The left shoulder of a toy robot is a hollow shell in two halves; this is the front one. It swings with a driven hub, and the arm turns in it by hand.

Positions are (out from the robot's middle, up from the shoulder axis); the seam is flat.

- Torso: ends at 34.7 out.
- Hub: a 9 mm square neck from 35.2 to 38.15 out, then a flange 12 x 11 mm.
- Arm: turns about an axis through (53, -2.65) that slopes 30° down and outward. Its neck is 15 mm, with an 18 mm flange from 2.05 mm inward of that point. A rubber ring, 18 x 1.5 mm, presses on the outside.
- Rear half: screw wells at (43.5, 17.5) and (41, -11.5), with 5.0 mm recesses 1.2 deep. The 2.3 mm screws reach 5 mm past the seam.
- A black cap's tab, 6 x 1.8 mm, enters the top across the seam, on a line through (50.3, 28.8) that leans 14° outward from upright.
- Pull on the hand 90 N, twist at the shoulder 0.34 N m, and drops.
- 100,000 a year.

Hub and arm both have flanges too big for their openings, so they can only be trapped by closing two halves round them. Each opening is therefore half in this part, on the seam, and draws straight out of a two-part mould.

It is ABS, for drops and because the cap is cemented on. The domed skin is 1.5 mm, but only 1.1 mm under the groove, 0.9 mm wide and 0.4 mm deep, that runs round it beside the inner wall. The inner wall is 2.8 mm thick round the hub and fills the neck with 0.15 mm to spare. The square opening carries the twist: 340 / 9 = 38 N on its sides.

The outer face leans 30°, square to the arm's axis. It is 1.8 mm thick, with a 15.2 mm opening for the neck. Its edge is bevelled, because the rubber ring is already on the arm and the wall must slip in under it.

Two 4.8 mm bosses take the screws and nest in the rear half's recesses. Webs tie both to the inner wall. The outer rim is rounded by 2 mm.

CAD program (FreeCAD, mm):

```python
"""Left armour front. It lies on its seam: X runs out from the robot's middle, Y up from the shoulder axis, Z to the robot's front."""

import math
import FreeCAD as App
import Part
from FreeCAD import Vector

WALL, THIN_WALL = 1.8, 1.5
LIMB_WALL = 2.8  # where the hub's flange bears
DRAFT = 1.0
SKIRT = 2.0  # a skin runs this far past its seam
FAR = 45  # beyond any skin
PILOT_D = 1.85
BOSS_D, BOSS_NEST = 4.8, 1.2  # each boss nests in the end of the other half's screw well
RUN = 0.2
SHUT = 3  # lean of a window's edges, where the mould's halves shut on each other
ARMOUR = [(35.2, -22.2, 35.2, 24, 19.6), (37.6, -23, 39, 25.8, 20.6), (39.4, -23, 46, 28.8, 22), (40.7, -22.6, 54, 27, 22.2), (41.7, -22, 60.3, 21.8, 20.8), (42.4, -21, 63.6, 15.7, 18.6)]
ARMOUR_FULL, ARMOUR_RING_X = 2.15, 39
ARMOUR_SCREWS = [(43.5, 17.5), (41, -11.5)]
SLANT = 30  # the upper arm swivels in the armour's slanted face
SWIVEL_X, SWIVEL_Y = (ARMOUR[-1][0] + ARMOUR[-1][2]) / 2, (ARMOUR[-1][1] + ARMOUR[-1][3]) / 2
CAP_X = 50.3
CAP_TILT = 14
BALL_R = 14
ARM_NECK_D = 15
SHOULDER_KEY = 9


def placed(shape, at, angle):
    """A shape turned about Z, then moved to a point on the seam."""
    place = App.Placement(Vector(at[0], at[1], 0), App.Rotation(Vector(0, 0, 1), angle))
    return shape.transformed(place.toMatrix())


def oblong(x0, y0, x1, y1, z, grow=0):
    """A rectangular wire at height z, grown all round."""
    x0, y0, x1, y1 = x0 - grow, y0 - grow, x1 + grow, y1 + grow
    return Part.makePolygon([Vector(x0, y0, z), Vector(x1, y0, z), Vector(x1, y1, z), Vector(x0, y1, z), Vector(x0, y0, z)])


def prism(x0, y0, x1, y1, z0, z1, draft=0, grow=0):
    """An oblong drawn from z0 to z1; with draft it narrows toward z1."""
    foot = oblong(x0, y0, x1, y1, z0, grow)
    if not draft:
        return Part.Face(foot).extrude(Vector(0, 0, z1 - z0))
    top = oblong(x0, y0, x1, y1, z1, grow - abs(z1 - z0) * math.tan(math.radians(draft)))
    return Part.makeLoft([foot, top], True, True)


def post(x, y, d, z0, z1, draft):
    """A round post or hole, d across at z0; with draft it narrows toward z1."""
    height = abs(z1 - z0)
    r0, r1 = d / 2, d / 2 - height * math.tan(math.radians(draft))
    if z1 < z0:
        r0, r1 = r1, r0
    return Part.makeCone(r0, r1, height, Vector(x, y, min(z0, z1)))


def turned(profile, at=(0, 0), angle=0):
    """A round body from corners (along, radius). Its axis lies in the seam, through at, angle from X."""
    corners = [Vector(along, 0, -radius) for along, radius in profile]
    face = Part.Face(Part.makePolygon(corners + corners[:1]))
    return placed(face.revolve(Vector(0, 0, 0), Vector(1, 0, 0), 360), at, angle)


def spline(points, first, last):
    """A smooth cubic curve through points, one unit of parameter apart, with the given derivatives at its ends."""
    n = len(points) - 1
    rates, shares = [first], [0]
    for i in range(1, n):
        shares.append(1 / (4 - shares[-1]))
        rates.append(((points[i + 1] - points[i - 1]) * 3 - rates[-1]) * shares[-1])
    rates.append(last)
    for i in range(n - 1, 0, -1):
        rates[i] = rates[i] - rates[i + 1] * shares[i]
    poles = [points[0], points[0] + first * (1 / 3)]
    for i in range(1, n):
        poles.append(points[i] * 2 + rates[i] * (2 / 3) - points[i + 1] + rates[i + 1] * (1 / 3))
    poles += [points[n] - last * (1 / 3), points[n]]
    curve = Part.BSplineCurve()
    curve.buildFromPolesMultsKnots(poles, [4] + [1] * (n - 1) + [4], [float(k) for k in range(n + 1)], False, 3)
    return curve.toShape()


def arch(a, b, depth, full, tilt):
    """One rib of a skin, from a over the given depth to b. full: 2 is an ellipse, 3 fuller."""
    half, lean = (b - a).Length / 2, math.tan(math.radians(2 * DRAFT))
    along = (b - a).normalize()
    up = Vector(0, 0, 1) + tilt
    flat = [(-half - lean * SKIRT, -SKIRT)]
    for k in range(201):
        t = k * math.pi / 200
        h = abs(math.sin(t)) ** (2 / full) * depth
        flat.append((-(half - lean * h) * math.copysign(abs(math.cos(t)) ** (2 / full), math.cos(t)), h))
    flat.append((half + lean * SKIRT, -SKIRT))
    fine = [(a + b) * 0.5 + along * s + up * h for s, h in flat]
    run = [0]
    for p, q in zip(fine, fine[1:]):
        run.append(run[-1] + (q - p).Length)
    points, i = [fine[0]], 0
    for k in range(1, 14):
        s = run[-1] * k / 14
        while run[i + 1] <= s:
            i += 1
        points.append(fine[i] + (fine[i + 1] - fine[i]) * ((s - run[i]) / (run[i + 1] - run[i])))
    points.append(fine[-1])
    ways = [(along * lean + up * way).normalize() * (run[-1] / 14) for way in (1, -1)]
    return Part.Wire([spline(points, *ways), Part.makeLine(fine[-1], fine[0])])


def flowing(ribs, count):
    """Ribs at even steps, on curves that pass through the given ones and never overshoot them."""
    steps = [max(math.dist(a[:2], b[:2]), math.dist(a[2:4], b[2:4]), abs(a[4] - b[4])) for a, b in zip(ribs, ribs[1:])]
    rates = [[(v - u) / h for u, v in zip(a, b)] for a, b, h in zip(ribs, ribs[1:], steps)]
    slopes = [rates[0], *([2 * p * q / (p + q) if p * q > 0 else 0 for p, q in zip(a, b)] for a, b in zip(rates, rates[1:])), rates[-1]]
    out = []
    for i in range(count):
        s, k = i * sum(steps) / (count - 1), 0
        while k < len(steps) - 1 and s > steps[k]:
            s, k = s - steps[k], k + 1
        t, h = s / steps[k], steps[k]
        out.append([(1 + 2 * t) * (1 - t) ** 2 * a + t * (1 - t) ** 2 * h * p + t * t * (3 - 2 * t) * b + t * t * (t - 1) * h * q for a, b, p, q in zip(ribs[k], ribs[k + 1], slopes[k], slopes[k + 1])])
    return out


def hull(ribs, full, inset=0, count=18):
    """A smooth half body through ribs (x0, y0, x1, y1, depth), or the same one inset. Its end faces lean by the draft."""
    rows, wires = [(Vector(r[0], r[1], 0), Vector(r[2], r[3], 0), r[4]) for r in flowing(ribs, count)], []
    for k, (a, b, depth) in enumerate(rows):
        before, after = rows[max(k - 1, 0)], rows[min(k + 1, count - 1)]
        run = (after[0] + after[1] - before[0] - before[1]) * 0.5
        ahead = (b - a).cross(Vector(0, 0, 1)).normalize()
        way = math.copysign(1, ahead.dot(run))
        ahead = ahead * way
        slope = (after[2] - before[2]) / abs(ahead.dot(run))
        in_a, in_b = [(after[i] - before[i]).normalize().cross(Vector(0, 0, (2 * i - 1) * way)) * inset for i in (0, 1)]
        depth += slope * ahead.dot(in_a + in_b) / 2 - inset * math.hypot(1, slope)
        wires.append(arch(a + in_a, b + in_b, depth, full, ahead * (math.tan(math.radians(DRAFT)) * (1 - 2 * k / (count - 1)))))
    return Part.makeLoft(wires, True, False, False, 8)


def below(level=0):
    """All that lies on the other side of a seam."""
    return Part.makeBox(600, 600, FAR, Vector(-300, -300, level - FAR))


def beyond(at, angle, draft=DRAFT):
    """What lies past a drafted wall, which stands on the seam at a point, reaches 100 to each side and faces the given angle."""
    box = Part.makeBox(100, 200, 120, Vector(0, -100, -60))
    lean = App.Placement(Vector(0, 0, 0), App.Rotation(Vector(0, 1, 0), -draft))
    return placed(box.transformed(lean.toMatrix()), at, angle)


def bosses(places):
    """Screw bosses that reach from the wall to just past the seam."""
    edge = 0.3 - BOSS_NEST
    return [post(x, y, BOSS_D, edge, FAR, -0.5).fuse(post(x, y, BOSS_D, edge, -BOSS_NEST, 45)).cut(post(x, y, PILOT_D + 0.12, -SKIRT, FAR, 0.5)) for x, y in places]


def tie(at, angle, width, start):
    """A web that joins a boss to the wall beside it."""
    return placed(prism(start, -width / 2, 6, width / 2, 0, FAR, -0.5), at, angle)


def armour(inset=0):
    return hull(ARMOUR, ARMOUR_FULL, inset, 14)


def cap_place():
    """The shoulder cap's own frame within the armour's: Z out of the shoulder, Y across the seam."""
    out = Vector(math.sin(math.radians(CAP_TILT)), math.cos(math.radians(CAP_TILT)), 0)
    turn = App.Rotation(Vector(out.y, -out.x, 0), Vector(0, 0, -1), out, "ZXY")
    return App.Placement(Vector(CAP_X, ARMOUR[2][3], 0) - out * 22, turn)


def cap_slot():
    return prism(-3, -0.9, 3, 0.9, 17, 28, grow=0.03).transformed(cap_place().toMatrix())


def armour_skin():
    skin = armour()
    rim = max(skin.Edges, key=lambda e: (e.Length > 60) * e.CenterOfMass.x)
    skin = skin.makeFillet(2, [rim])
    groove = prism(ARMOUR_RING_X - 0.45, -19, ARMOUR_RING_X + 0.45, FAR, -SKIRT - 1, FAR)
    return skin.cut(groove.cut(armour(0.4)))


def armour_room():
    inner = ARMOUR[0][0]
    slant = (SWIVEL_X - WALL * math.cos(math.radians(SLANT)), SWIVEL_Y + WALL * math.sin(math.radians(SLANT)))
    room = armour(THIN_WALL).cut(beyond((inner + WALL, 0), 180)).cut(beyond(slant, -SLANT))
    room = room.cut(prism(inner, -14, inner + LIMB_WALL, 10, 0, FAR, -DRAFT))
    room = room.fuse(below())
    # Openings for the shoulder hub, the arm's neck and the cap's tab
    room = room.fuse(prism(inner - 3, -SHOULDER_KEY / 2, inner + 4, SHOULDER_KEY / 2, SHOULDER_KEY / 2, -1, -SHUT, grow=-0.01))
    neck = (ARM_NECK_D + RUN) / 2
    room = room.fuse(turned([(-4, 0), (2, 0), (2, neck + 1), (0.4, neck + 1), (-0.6, neck), (-4, neck)], (SWIVEL_X, SWIVEL_Y), -SLANT))
    # The slanted wall's edge is bevelled, so that it slips in under the friction ring
    reach = BALL_R - 2.5
    corners = [Vector(x, -reach, z) for x, z in [(-0.6, -0.2), (0.3, -0.2), (0.3, 1.5), (-0.6, -0.2)]]
    bevel = Part.Face(Part.makePolygon(corners)).extrude(Vector(0, 2 * reach, 0))
    room = room.fuse(placed(bevel, (SWIVEL_X, SWIVEL_Y), -SLANT))
    return room.fuse(cap_slot())


def armour_front_forms():
    room = armour_room()
    for boss in bosses(ARMOUR_SCREWS):
        room = room.cut(boss)
    room = room.cut(tie(ARMOUR_SCREWS[1], 180, 3.6, 1.5))
    # A web ties the upper boss to the inner wall, across the groove in the skin
    x, y = ARMOUR_SCREWS[0]
    room = room.cut(prism(ARMOUR[0][0] + 1, y - 0.6, x - 1.5, y + 0.6, 1, FAR, -0.5))
    return armour_skin(), room


def make_left_armour_front():
    skin, room = armour_front_forms()
    return skin.cut(room).removeSplitter()


result = make_left_armour_front()
Part.show(result)
```
